Each corner of a lab robot's computer tier has a round post that needs a smooth cover. One shape should serve all four corners, two of which are mirror images. Datum: the post's axis at mid-height; x outward along the robot, y outward across it, mm.
- Post: 36 diameter, standing between two plates 262 apart.
- Three M5 threads in the post, 13 deep, at heights −88, 0 and 88, all facing 66° from x toward y.
- The deck above ends at x 46 and y 46, with a corner radius of 60. The cover should be flush with it.
- Side panel: outer face at y 46, ending at x −54.
- Computer front: ends at y −28. Keep clear of it.
- Only light knocks; wiped down often.
- Quantity: 40 a year.

Forty a year do not pay for an injection mould, and a rolled sheet would need separate brackets to meet the post. So I print it in PA12 from powder and paint it.

It is a 3 mm shell with the deck's 60 mm corner, 261 mm tall, which leaves 0.5 mm at each plate, and it ends 1 mm from the side panel. The other edge stops at y −7, well short of the computer's front.

Three bosses of 20 mm run from the shell to the post and are hollowed to its 36 mm, so the cover centres itself on the post and cannot be pulled out of shape by the screws. Its height and its turn about the post are held only by the screws, with 0.25 mm of play each way. That makes 0.4 mm at the edge by the side panel, so hold the cover flush with the deck while tightening. The screws are M5 x 30 with button heads, on 13 mm flats 22 mm from the post, and have 8 mm of thread. The flats are 1.5 mm deep at most and the domed heads stand 1.7 mm proud, so a cloth reaches all round them; only the hex sockets, about 2 mm deep, can still hold dirt. Seats 6 mm from the post would do with M5 x 16, but the heads would then lie 14 mm below the surface, in wells where dirt gathers and no cloth reaches.

Everything is symmetrical about mid-height. Turned upside down, the same piece fits the mirrored corners.

CAD program (CadQuery, mm):

```python
"""Corner cover."""

import math

import cadquery as cq

CLEAR = {2.5: 2.9, 3: 3.4, 4: 4.5, 5: 5.5, 6: 6.6, 8: 9, 10: 11}
HALF_W = 315
TIER_Z = 700
DECK_Z = 962
PANEL_X = 445
CORNER_R, END_X = 60, 545
POST_D, POST_AT = 36, (499, 269)
CORNER_SCREWS, CORNER_ANGLE, CORNER_END = (-88, 0, 88), 66, 262

half, x0 = (DECK_Z - TIER_Z) / 2 - 0.5, PANEL_X + 1


def block(x0, x1, y0, y1, r=0):
    body = cq.Workplane("XY").box(x1 - x0, y1 - y0, 2 * half, centered=(False, False, True))
    if r:
        body = body.edges("|Z").fillet(r)
    return body.translate((x0 - POST_AT[0], y0 - POST_AT[1], 0))


def corner_screws(z=0):
    """The screws of a corner cover, about its post's middle."""
    a = math.radians(CORNER_ANGLE)
    plane = cq.Plane(origin=(0, 0, 0), xDir=(0, 0, 1), normal=(math.cos(a), math.sin(a), 0))
    return (
        cq.Workplane(plane)
        .workplane(offset=POST_D / 2 + z)
        .pushPoints([(dz, 0) for dz in CORNER_SCREWS])
    )


cover = (
    block(0, END_X, 0, HALF_W, CORNER_R)
    .cut(block(0, END_X - 3, 0, HALF_W - 3, CORNER_R - 3))
    .intersect(block(x0, 600, CORNER_END, 400))
)

# bosses
bosses = corner_screws(-4).circle(20 / 2).extrude(34)
cover = cover.union(bosses.intersect(block(0, END_X - 1, 0, HALF_W - 1, CORNER_R - 1)))
cover = cover.cut(cq.Workplane("XY").circle(POST_D / 2).extrude(half, both=True))

# shallow flats, so that a cloth reaches the heads
cover = cover.cut(corner_screws(22).circle(6.5).extrude(30))
cover = cover.cut(corner_screws(22).circle(CLEAR[5] / 2).extrude(-28))

result = cover
```
